The scoring tool of a tile cutter is a shank with a small carbide wheel at its lower end. Design the shank; heights are from that end.

- It slides in a 10 mm bore, whose lower mouth is 32.5 mm up and upper mouth about 74 mm up at the middle setting.
- A clamping screw with a flat tip, 8 mm across, presses on it from behind, in line with the cut. Its axis is 60 mm up at the middle setting, and its tip stops 4 mm from the shank's axis.
- The height must adjust by 8 mm up and down. Clamping must turn the wheel square to the cut.
- Wheel: 8 mm across and 2 mm thick, on a 2 mm pin 6 mm long. It must stand out below the shank.
- Load: 450 N on the wheel.
- Abrasive dust; 4,000 a year.

One flat does both jobs of the clamp. It lies 4 mm from the axis and faces along the cut, so the screw's tip turns the wheel square as it tightens. It is 24 mm long: 8 mm for the tip plus 8 mm of travel each way.

The shank is 9.95 mm in diameter and 84 mm long, so about 10 mm stands above the bore to take hold of. Its lower 9 mm narrow to 7 mm. The fork slot is 2.1 mm wide, so the wheel has 0.05 mm on each side, and 7.5 mm deep, which clears the wheel's top by 1 mm. With the pin 2.5 mm up, the wheel stands out by 1.5 mm. The pin is pressed into 1.98 mm holes and bears with about 58 MPa on the two cheeks.

I turn it from 42CrMo4, mill flat and slot, grind the shank for the sliding fit, and chrome it against dust and rust.

CAD program (CadQuery, mm):

```python
"""Stem. Stands on its fork; the clamping flat faces +x."""

import cadquery as cq

RUN = 0.05
STEM_D, STEM_L, STEM_TOP = 10, 84, 24  # the shank of standard scoring tools
FLAT_DEPTH, FLAT_L, NOSE_D, NOSE_L, FORK_W, FORK_DEPTH = 1, 24, 7, 9, 2.1, 7.5
AXLE_D = 2
AXLE_Z = 2.5
AXLE_FIT = 0.02

r = (STEM_D - RUN) / 2
stem = (
    cq.Workplane("XZ")
    .polyline([
        (0, 0),
        (NOSE_D / 2 - 0.5, 0),
        (NOSE_D / 2, 0.5),
        (NOSE_D / 2, NOSE_L),
        (r, NOSE_L + 4),
        (r, STEM_L - 2),
        (r - 2, STEM_L),
        (0, STEM_L),
    ])
    .close()
    .revolve(360, (0, 0, 0), (0, 1, 0))
)

flat = cq.Workplane("XY", origin=(STEM_D - FLAT_DEPTH, 0, STEM_L - STEM_TOP)).box(STEM_D, STEM_D, FLAT_L)
fork = cq.Workplane("XY").box(STEM_D, FORK_W, FORK_DEPTH, centered=(True, True, False))
axle = (
    cq.Workplane("XZ", origin=(0, 0, AXLE_Z))
    .circle((AXLE_D - AXLE_FIT) / 2)
    .extrude(STEM_D, both=True)
)

result = stem.cut(flat).cut(fork).cut(axle)
```
